This conductor takes the supply wire and carries the breaker's bimetal, whose angle is set by a small screw. Tightening the wire must not disturb that setting.

Datum: the point where the M5 terminal screw's tip meets the plate; y to the rear, z up, x across.

- The screw presses rearward with 2.5 kN. A clamp, 9 mm wide inside and 9 mm high, pulls the wire against the plate's rear face.
- The wire enters from above; its guide's front edge is at y 0.8, and the plate must stand proud of that.
- Bimetal: 3 mm wide, upper face at z -14.1, to be brazed on from y 13.6 to 16.1.
- Setting screw: M3, its tip pushing forward at y 18.2, z -9.1, x -1.6. It must tilt the bimetal elastically.
- The case grips the plate's edges.

6 A continuous. 2,000,000 a year.

Two jobs pull against each other: a rigid clamping face and a springy support. One bent strip does both if it narrows between them. I choose brass, since pure copper would take a set where this must spring back, and plate it with silver for the contact with the wire.

The strip is 1.2 mm thick and 8 mm wide, so it passes through the clamp and stands 0.4 mm proud of the wire's guide. Three grooves, 0.2 mm deep, bite the conductor.

Below the clamp two notches leave a neck 2.4 mm wide. It bends 3.3 times as easily as the full width, and its 2.9 mm² still carries 6 A. The shoulders above it let the case support the clamped part.

The neck slants down and back to a flat foot for the braze. Behind that a full-width tab turns up and meets the setting screw, which lies off the middle.

Were the strip bent with its foot level, the tab would only just touch the screw. A screw can't pull, so it could lower the bimetal's front end but never raise it. I therefore have the strip bent with foot and tab tipped back 1.5°, which lifts that end; the screw then brings the foot level and has room both ways.

CAD program (CadQuery, mm):

```python
"""Upper terminal. Here x, y and z are the brief's y - 22.7, z + 81.5 and x."""

import cadquery as cq

TERMINALS = (8.5, 81.5)
PLATE_Y, PLATE_T, PLATE_W = -22.1, 1.2, 8
SERRATIONS, SERRATION_L, SERRATION_W = (-2.6, 0, 2.6), 6, 0.6
PLATE_FRONT, PLATE_BACK = PLATE_Y - PLATE_T / 2, PLATE_Y + PLATE_T / 2
BIMETAL_FOOT = (-6.6, 66.6)
BIMETAL_LAP = 2.5
TAB_Y = -5.1
NECK_W, NECK_Z, NECK_Y = 2.4, 75.7, -8.6  # a third of a turn of the setting screw bends this neck and lowers the bimetal's tip 0.45
ROOT_Y = BIMETAL_FOOT[0] - BIMETAL_LAP
BEND_Y = ROOT_Y - 0.3
TILT = 0.0262  # tangent of 1.5 degrees: foot and tab are tipped back about this bend, and the setting screw levels them
FOOT_DROP = TILT * (TAB_Y - BEND_Y)
UPPER_TERMINAL = (
    [(PLATE_Y, 87), (PLATE_Y, 73), (BEND_Y, 68), (TAB_Y, 68 - FOOT_DROP), (TAB_Y + 6 * TILT, 74 - FOOT_DROP)],
    PLATE_T, PLATE_W, 1.2,
)


def strip(points, thickness, width, radius):
    corners = [cq.Vector(x, y, 0) for x, y in points]
    path = cq.Wire.makePolygon(corners).fillet(radius + thickness / 2)
    start = cq.Plane(origin=corners[0], xDir=(0, 0, 1), normal=corners[1] - corners[0])
    return cq.Workplane(start).rect(width, thickness).sweep(path)


def terminal(sizes, height):
    serrations = (
        cq.Workplane("XY")
        .pushPoints([(PLATE_BACK, height + step) for step in SERRATIONS])  # they bite the conductor
        .box(0.4, SERRATION_W, SERRATION_L)
    )
    return strip(*sizes).cut(serrations)


plate = terminal(UPPER_TERMINAL, TERMINALS[1])
beside_neck = cq.Workplane("XY", origin=(PLATE_FRONT - 1, 60, NECK_W / 2)).box(
    NECK_Y - PLATE_FRONT + 1, NECK_Z - 60, PLATE_W - NECK_W / 2, centered=False
)
plate = plate.cut(beside_neck).cut(beside_neck.mirror("XY"))

result = plate
```
